- Closes one end of a dock's half-cylinder hood and carries the hood on its hub. It turns through 180°.
- Datum: the hood's axis; angles from horizontal, hood shut.
- Hood skin: outer radius 603, ending 5° below the axis on both sides.
- A rim of 2 mm sheet, 35 wide, laps over the skin and is welded round the plate's curved edge from 5.5 to 174.5°.
- Behind the plate, a 15 mm tube rib at radius 594, to be joined from outside.
- Hub: six M8 threads on a 196 circle, every 42° from -15°; 6 mm dowels at -25 and 205°, standing out of the hub.
- A fixed collar of 45 diameter passes through on the axis.
- The hood is lowered onto both hubs from above.
- Fixed parts stand 8 from the inner face and 10 from the outer one. Rubber seals wipe the inner face.
- Rubber safety edges, fitted last, cover the plate's straight edge on both sides of the collar, flush with the inner face and 4 proud of the outer one. Pressed, they stop the hood and turn it back.
- Worst torque: 281 N m.
- Outdoors. 300 a year.

The plate runs between fixed parts 8 and 10 away, and its safety edges leave only 6 of the 10, so it must stay flat and stiff over 1.2 m. I cut it from 4 mm 5052 sheet. With the hood's frame behind it, I expect its rim to stay within 3 of its plane, which is to be tested.

Its outline is the skin's: radius 603, with a straight edge 52.6 below the axis. The openings for collar and dowels run out at this edge. A 50 wide slot drops over the 45 collar. Two notches widen from 6.4 to 13.1 at the mouth and find the dowels by themselves. Six 9 mm holes then take the M8 screws. At 281 N m each screw carries 281 / (6 x 0.098) = 480 N.

Nine 3.5 holes, every 20°, rivet the plate to the rib. A chamfer 1 deep is ground along the inner side of the straight edge, and leads the plate in over the hub. The outer curved edge is broken 0.3, for the paint where the rim leaves it bare.

The part in build123d (millimetres):

```python
"""Hood end."""

import math
from build123d import *

EDGE_BREAK = 0.3  # on the open cut edges of sheets that are too large to tumble
HOOD_R = 605
HOOD_PAST = 5
RIM_T = 2
SKIN_T = 1.5
END_T = 4
RIB = 15
RIVETS = 9
RIVET_HOLE = 3.3
END_RAMP, END_RAMP_ANGLE = 1, 30  # depth of the chamfer that leads the end in over the hub, and its angle to the plate's face
END_SLOT = 50
NOTCH_W = 6.4
NOTCH_MOUTH = 14
SKIN_R = HOOD_R - RIM_T
LINING_R = SKIN_R - SKIN_T
RIB_R = LINING_R - RIB / 2
RIVET_ANGLES = [10 + k * 160 / (RIVETS - 1) for k in range(RIVETS)]
END_FOOT = -SKIN_R * math.sin(math.radians(HOOD_PAST))
HUB_PCD = 196
HOOD_BOLTS = range(-15, 196, 42)
HOOD_PINS = (-25, 205)
CLEAR = {3: 3.4, 4: 4.5, 5: 5.5, 6: 6.6, 8: 9, 10: 11, 12: 13.5}
HANG = (Align.CENTER, Align.CENTER, Align.MAX)


def polar(r, angle):
    return r * math.cos(math.radians(angle)), r * math.sin(math.radians(angle))


def holes(points, d, deep=None, plane=Plane.XY, sunk=None):
    """Holes from a plane into the piece being built: through all, or so deep."""
    with BuildPart(mode=Mode.PRIVATE) as drills:
        with Locations(*[plane.location * Pos(*p) for p in points]):
            Cylinder(d / 2, deep or 100, align=HANG if deep else Align.CENTER)
            if sunk:
                Cone(0, sunk / 2, sunk / 2, align=HANG)
    return drills.part


def half_disc(r, past, slot):
    """It reaches so many degrees below its centre, and its slot drops over a shaft."""
    with BuildSketch(mode=Mode.PRIVATE) as disc:
        Circle(r)
        with Locations((0, polar(r, -past)[1])):
            Rectangle(3 * r, r, align=(Align.CENTER, Align.MAX), mode=Mode.SUBTRACT)
        with Locations((0, -slot)):
            SlotCenterToCenter(2 * slot, slot, rotation=90, mode=Mode.SUBTRACT)
    return disc.sketch


def hood_end_blank():
    with BuildPart(mode=Mode.PRIVATE) as end:
        with BuildSketch():
            add(half_disc(SKIN_R, HOOD_PAST, END_SLOT))
            for x, y in (polar(HUB_PCD / 2, a) for a in HOOD_PINS):
                flank = [(NOTCH_W / 2, 0), (NOTCH_W / 2, -NOTCH_W / 2), (NOTCH_MOUTH / 2, END_FOOT - y - 1)]
                with Locations((x, y)):
                    Circle(NOTCH_W / 2, mode=Mode.SUBTRACT)
                    Polygon(*[(-u, v) for u, v in flank], *flank[::-1], align=None, mode=Mode.SUBTRACT)
        extrude(amount=END_T)
        split(bisect_by=Plane((0, END_FOOT, END_RAMP), z_dir=(0, *polar(1, 90 - END_RAMP_ANGLE))))
        add(holes([polar(HUB_PCD / 2, a) for a in HOOD_BOLTS], CLEAR[8]), mode=Mode.SUBTRACT)
        add(holes([polar(RIB_R, a) for a in RIVET_ANGLES], RIVET_HOLE + 0.2), mode=Mode.SUBTRACT)  # with room for the coat
    return end.part


with BuildPart() as end:
    add(hood_end_blank())
    chamfer(end.faces().sort_by(Axis.Z)[-1].edges().filter_by(GeomType.CIRCLE).group_by(SortBy.RADIUS)[-1], EDGE_BREAK)  # the safety edges cover its straight edge

result = end.part
```
